Design the grip on a small teapot's loose brass lid.

- **Use:** finger and thumb lift the 0.2 kg lid by it, and a fingertip steadies it during pouring.
- **Seat (datum):** a flat 21 mm across on top of the lid, with a 4.3 mm hole at its centre, through 5 mm of metal. The space below the lid is free.
- **Overhead:** the underside of the carrying handle passes 41 mm above the seat, and 15 mm of that must stay free for fingers.
- **Joint:** permanent. The lid is polished and aged only afterwards, so heat is allowed.
- **Style:** antique and floral, in the same aged brass as the lid.
- **Environment:** indoors, cold water at most.
- **Number:** 1,500 a year.

A flower bud suits both the style and the fingers: it widens from a 6.6 mm neck to 15.2 mm near the top, so it doesn't easily slip out of the grip when the lid is lifted. Sixteen flutes, 0.4 mm deep, add hold. At 22.6 mm high it leaves about 18 mm under the handle.

Two beads dress the neck, and six petals spread to 21 mm, as wide as the lid's flat. Under the petals a solid cone ties them to the neck.

Lost wax in CC754S brass matches the lid's colour and forms all this detail without cutting; the wax die needs four side slides. The underside is flat for silver brazing. A 4 mm stem, 6 mm long, centres the knob in the hole with 0.3 mm of play and comes 1 mm through.

The model, in CadQuery:

```python
"""Knob. A fluted bud on two beads and a collar of petals; the stem centres it, and the flat under the collar is brazed to the lid."""

import math

import cadquery as cq

DOME_T = 5
COLLAR_R, PETALS = 10.5, 6
PETAL = [(2.5, 4.5, 2.2, 2.4), (4.5, 3.2, 4.4, 2.6), (6.3, 1.8, 6.4, 3.2), (7.9, 0.7, 7.6, 3.8), (9.3, 0.1, 6.6, 3.6),
         (COLLAR_R, 0, 2.4, 1.6)]  # radius, height, width, thickness
WEB_R, WEB_EDGE, WEB_H = 9, 1, 4.9  # the cone under the petals
BEADS = [(6, 8.4, 3.6, 1.5), (9, 7.8, 1.8, 0.7)]  # height, diameter, thickness, edge radius
NECK_R, BUD_FOOT = 3.3, 10.5
BUD_R, BUD_Z, BUD_ROUND, BUD_SLOPE = 7.6, 20.5, 1, 15
FLUTES, FLUTE_DEPTH, FLUTE_RUN = 16, 0.4, 4.5
STEM_D = 4
STEM_LENGTH = DOME_T + 1


def rib():
    slope = math.radians(BUD_SLOPE)
    return (
        cq.Workplane("XZ")
        .spline([(NECK_R, BUD_FOOT), (BUD_R, BUD_Z)], tangents=[(4, 3), (0, 1)])
        .tangentArcPoint((BUD_ROUND * (math.sin(slope) - 1), BUD_ROUND * math.cos(slope)))
        .polarLine(FLUTE_RUN, 180 - BUD_SLOPE)
    )


flute = (
    cq.Workplane(cq.Plane(origin=(NECK_R, 0, BUD_FOOT), xDir=(0, 1, 0), normal=(4, 0, 3)))
    .polygon(4, 2 * FLUTE_DEPTH)
    .sweep(rib().wire(), transition="transformed")
)

sections = [
    cq.Workplane("YZ", origin=(r, 0, z)).ellipse(width / 2, thickness / 2).val()
    for r, z, width, thickness in PETAL
]
petal = cq.Workplane(obj=cq.Solid.makeLoft(sections)).intersect(
    cq.Workplane().box(3 * COLLAR_R, 3 * COLLAR_R, COLLAR_R, centered=(True, True, False))
)

knob = (
    rib()
    .hLineTo(0)
    .vLineTo(-STEM_LENGTH)
    .hLineTo(STEM_D / 2)
    .vLineTo(0)
    .hLineTo(WEB_R)
    .vLineTo(WEB_EDGE)
    .lineTo(NECK_R, WEB_H)
    .close()
    .revolve(360, (0, 0, 0), (0, 1, 0))
)
for z, diameter, thickness, edge_radius in BEADS:
    knob = knob.union(
        cq.Workplane(origin=(0, 0, z))
        .cylinder(thickness, diameter / 2)
        .edges("%CIRCLE")
        .fillet(edge_radius)
    )
knob = knob.cut(cq.Workplane().polarArray(0, 180 / FLUTES, 360, FLUTES).eachpoint(flute.val().moved))
knob = knob.union(cq.Workplane().polarArray(0, 0, 360, PETALS).eachpoint(petal.val().moved))

result = knob
```
